The base ties a heavy floor robot to its floor plate; the datum is the robot's vertical axis, with the floor at z = 0. Eight M24 anchors lie on a 966 mm circle, 9° either side of each diagonal, with a 12 mm floor pin on the diagonal itself, and at z = 215 sits the turning reducer's face, with twelve M16 threads and two 10 mm pins on 250 mm and a 200 mm pilot 6 mm high. It also holds a 50 mm stop pin at radius 370 and 315°, seated at z = 122, 75 mm deep and struck with 72 kN at z = 278; a drum of 443 mm inner radius, screwed at z = 112; a harness tray at z = 141; a harness clip on two M8 screws at radius 398 and 92°, seated at z = 137; a junction box on the plane x = 450, held by three M8 screws and a fourth that earths the base; and a grease drain at x = -70, y = 456, z = 50. Allow 25 kNm of tilting and 12.5 kNm of twist, for 400 bases a year.

Tilting sets the metal: 4 × 25 / (12 × 0.25) = 33 kN on the worst reducer screw, and 13 kN on the worst anchor. No axis lifts this part, so ductile iron suits it, sand-cast for its hollow underside and milled on both faces.

The pedestal's plate is 40 mm thick. Its screws go in from below, which is why the underside is open. From there a cone spreads into a top wall about 16 mm thick, stiffened by eight ribs of 20 mm. The anchors sit in pockets, on 40 mm of metal.

A blow on the stop pin puts 72 × 0.156 = 11 kNm into its socket. That socket stands in a block of 120 × 110 mm tied to the outer wall, with a 26 mm hole underneath so that a bent pin can be driven out. Slim posts cast on the top wall carry the tray. The foot measures about 904 mm across the flats and 1,030 across the corners, enough to surround the anchors.

The part in CadQuery (millimetres):

```python
"""Base."""

import math
import cadquery as cq

STOCK = 3  # machining allowance on castings
LEAD = 0.8  # lead-in of bored seats
PITCH = {3: 0.5, 4: 0.7, 5: 0.8, 6: 1, 8: 1.25, 10: 1.5, 12: 1.75, 16: 2, 20: 2.5}
FINE = 1.5  # pitch of plugs, glands and fittings
TAP_DRILL = {3: 2.5, 4: 3.3, 5: 4.2, 6: 5, 8: 6.8, 10: 8.5, 12: 10.2, 16: 14, 20: 17.5}
CLEAR = {3: 3.4, 4: 4.5, 5: 5.5, 6: 6.6, 8: 9, 10: 11, 12: 13.5, 16: 17.5, 20: 22}
COUNTERBORE = {5: 10, 6: 11, 8: 14, 10: 17, 12: 20, 16: 26}
POINT = 0.3  # height of a 118 degree drill point, in diameters
CENTRE = [(0, 0)]


def polar(r, angle):
    return r * math.cos(math.radians(angle)), r * math.sin(math.radians(angle))


def circle_of(diameter, count, start=None):
    """Spots on a pitch circle, straddling the x axis unless a start angle is given."""
    start = 180 / count if start is None else start
    return [polar(diameter / 2, start + k * 360 / count) for k in range(count)]


def level(z, way=1):
    return cq.Plane((0, 0, z), (1, 0, 0), (0, 0, way))


def radial(angle, radius, z):
    return cq.Plane((*polar(radius, angle), z), (0, 0, 1), (*polar(1, angle), 0))


def spin(points, angle=360):
    """A solid of (radius, height) points, revolved about the z axis."""
    return cq.Workplane("XZ").polyline(points).close().revolve(angle, (0, 0, 0), (0, 1, 0))


def drill(on, spots, d, depth, mouth=None, length=0):
    """Drilled holes in a face. mouth, length: diameter and depth of a thread or counterbore."""
    mouth = mouth or d
    step = [(mouth / 2, -length), (d / 2, -length)] if length else []
    tool = spin([(0, 1), (mouth / 2, 1), *step, (d / 2, -depth), (0, -depth - POINT * d)]).val()
    return cq.Workplane(on).pushPoints(spots).eachpoint(lambda loc: tool.moved(loc), True)


def tapped(on, spots, size, length, depth=None):
    return drill(on, spots, TAP_DRILL[size], depth or length + 4 * PITCH[size], size, length)


def bore(diameter, depth):
    """A bored seat with its lead-in, from a machined face at z = 0."""
    r = diameter / 2
    return spin([(0, -depth), (r, -depth), (r, -LEAD), (r + LEAD + 0.2, 0.2), (0, 0.2)])


REDUCER_LENGTH, REDUCER_PILOT = 160, 200
OUTPUT_CIRCLE, OUTPUT_COUNT, OUTPUT_SCREW = 250, 12, 16
DOWEL = 10
DOWEL_DEPTH = 14
FOOT_RADIUS, FOOT_FLAT, FOOT_CORNER, FOOT_HEIGHT, POCKET_FLOOR, POCKET_ANGLE = 520, 452, 296, 100, 42, 43
COLLAR_RADIUS, DRUM_SCREW_Z = 443, 112
PEDESTAL_TOP = 375 - REDUCER_LENGTH
PEDESTAL_PLATE = 40
ANCHOR_CIRCLE, ANCHOR_SPREAD, ANCHOR_SEAT = 966, 9, 40
DIAGONALS = (45, 135, 225, 315)
BOX_PAD = cq.Plane((450, 0, 0), (0, 1, 0), (1, 0, 0))
BOX_SCREWS = [(-130, 70), (0, 70), (130, 70)]
EARTH_AT = (65, 70)
DRUM_SCREW_ANGLES, HATCH_SCREW_ANGLES = (195, 270, 350, 395), (45, 115, 185)
CLAMP_FEET = [(-24, 0), (24, 0)]
LOOP_Z = 195
LOOP_D = 34.5
CLIP_HEIGHT = 64
LOOP_PAD_Z = LOOP_Z + 6 - CLIP_HEIGHT
LOOP_PAD = cq.Plane((*polar(398, 92), LOOP_PAD_Z), (*polar(1, 92 + 90), 0), (0, 0, 1))  # seat of a harness clip, which holds the harness's tubes clear of the tray's edge
TRAY_Z = LOOP_Z - 1.5 * LOOP_D - 2
POST_ROOT = 103  # in the foot's top wall
TRAY_SCREWS = [polar(r, a) for r, a in ((305, 108), (305, 275), (415, 275), (265, 10))]  # where the tubes never slide
TRAY_POSTS = TRAY_SCREWS + [polar(370, a) for a in (135, 180, 225)]
STOP_CIRCLE = 370
STOP_ANGLE = 315
STOP_SOCKET = (50, 75)
STOP_AT = (*polar(STOP_CIRCLE, STOP_ANGLE), 122)
STOP_SEAT = cq.Plane(STOP_AT, (*polar(1, STOP_ANGLE), 0), (0, 0, 1))
DRAIN_WALL = 46  # a hose runs from the lowest point of the A1 reducer to a plug in the foot's far side
A1_DRAIN = cq.Plane((-70, 456, 50), (1, 0, 0), (0, 1, 0))

top, plate = PEDESTAL_TOP + STOCK, PEDESTAL_TOP - PEDESTAL_PLATE

# casting
foot = (
    cq.Workplane("XY", origin=(0, 0, -5))
    .placeSketch(cq.Sketch().rect(2 * FOOT_FLAT, 2 * FOOT_FLAT).vertices().fillet(FOOT_CORNER))
    .extrude(240, taper=2.5)
)
base = spin([
    (0, -STOCK), (FOOT_RADIUS, -STOCK), (FOOT_RADIUS, 46), (458, FOOT_HEIGHT), (COLLAR_RADIUS, FOOT_HEIGHT),
    (COLLAR_RADIUS, 122), (431, 122), (429, 106), (262, 109), (228, 116), (206, 135), (170, 192), (166, top), (0, top),
]).intersect(foot)

# upper rim of the foot's sides
base = (
    base.edges()
    .filter(lambda e: e.geomType() != "CIRCLE"
            and e.BoundingBox().zmin > 40
            and math.hypot(e.Center().x, e.Center().y) > COLLAR_RADIUS + 2)
    .fillet(8)
)

# anchor pockets
pocket = spin([(456, POCKET_FLOOR), (540, POCKET_FLOOR), (540, 130), (448, 130), (450, POCKET_FLOOR + 6)], POCKET_ANGLE)
for angle in DIAGONALS:
    base = base.cut(pocket.rotate((0, 0, 0), (0, 0, 1), angle - POCKET_ANGLE / 2))

# pad for the junction box
base = base.union(cq.Workplane(BOX_PAD).center(0, 62).rect(320, 68).extrude(-16).edges("|X").fillet(10))

# hollow underside
base = base.cut(spin([
    (0, -9), (424, -9), (420, 80), (410, 90), (226, 94), (196, 118), (154, 166),
    (142, plate), (80, plate), (80, top + 1), (0, top + 1),
]))

# ribs
rib = (
    cq.Workplane("XZ")
    .polyline([(168, 155), (200, 30), (426, 4), (426, 96), (215, 106)])
    .close()
    .extrude(10, both=True)
)
for angle in range(0, 360, 45):
    base = base.union(rib.rotate((0, 0, 0), (0, 0, 1), angle))

# posts for the harness clip and the tray
base = base.union(cq.Workplane(LOOP_PAD).rect(72, 32).extrude(POST_ROOT - LOOP_PAD_Z).edges("|Z").fillet(8))
base = base.union(cq.Workplane(level(TRAY_Z)).pushPoints(TRAY_POSTS).circle(9).extrude(POST_ROOT - TRAY_Z))

# block for the stop pin, tied to the outer wall; a drift goes in from below
base = base.union(cq.Workplane(STOP_SEAT).center(5, 0).rect(120, 110).extrude(-97).edges("|Z").fillet(24))
cored, floor = STOP_SOCKET[0] / 2 - STOCK, STOCK - STOP_SOCKET[1]
base = base.cut(
    spin([(0, -120), (13, -120), (13, floor), (cored, floor), (cored, 1), (0, 1)]).translate(STOP_AT)
)

# boss for the drain plug
base = base.union(cq.Workplane(A1_DRAIN).circle(17).extrude(-DRAIN_WALL))

# machined seats
base = (
    base
    .cut(cq.Workplane("XY").circle(FOOT_RADIUS + 5).extrude(-STOCK - 1))
    .cut(cq.Workplane(level(PEDESTAL_TOP)).circle(345 / 2).extrude(STOCK + 1))
    .cut(bore(REDUCER_PILOT, 8).translate((0, 0, PEDESTAL_TOP)))
    .cut(bore(*STOP_SOCKET).translate(STOP_AT))
)

# holes
anchor_spots = [polar(ANCHOR_CIRCLE / 2, a + s) for a in DIAGONALS for s in (-ANCHOR_SPREAD, ANCHOR_SPREAD)]
base = (
    base
    .cut(drill(level(plate, -1), circle_of(OUTPUT_CIRCLE, OUTPUT_COUNT), CLEAR[OUTPUT_SCREW], PEDESTAL_PLATE + 1,
               COUNTERBORE[OUTPUT_SCREW], 2))
    .cut(drill(level(POCKET_FLOOR), anchor_spots, 25, POCKET_FLOOR + 1, 46, POCKET_FLOOR - ANCHOR_SEAT))  # for M24 anchors
    .cut(drill(level(POCKET_FLOOR), circle_of(ANCHOR_CIRCLE, 4), 12, POCKET_FLOOR + 2))
    .cut(drill(level(PEDESTAL_TOP), circle_of(OUTPUT_CIRCLE, 2, 0), DOWEL, DOWEL_DEPTH))
    .cut(tapped(BOX_PAD, [*BOX_SCREWS, EARTH_AT], 8, 16))
    .cut(tapped(LOOP_PAD, CLAMP_FEET, 8, 21, 24))
    .cut(tapped(level(TRAY_Z), TRAY_SCREWS, 6, 12))
    .cut(drill(A1_DRAIN, CENTRE, 16 - FINE, DRAIN_WALL + 6, 16, DRAIN_WALL + 3))
)
for angle in DRUM_SCREW_ANGLES + HATCH_SCREW_ANGLES:
    base = base.cut(tapped(radial(angle, COLLAR_RADIUS, DRUM_SCREW_Z), CENTRE, 6, 17, 20))

result = base
```
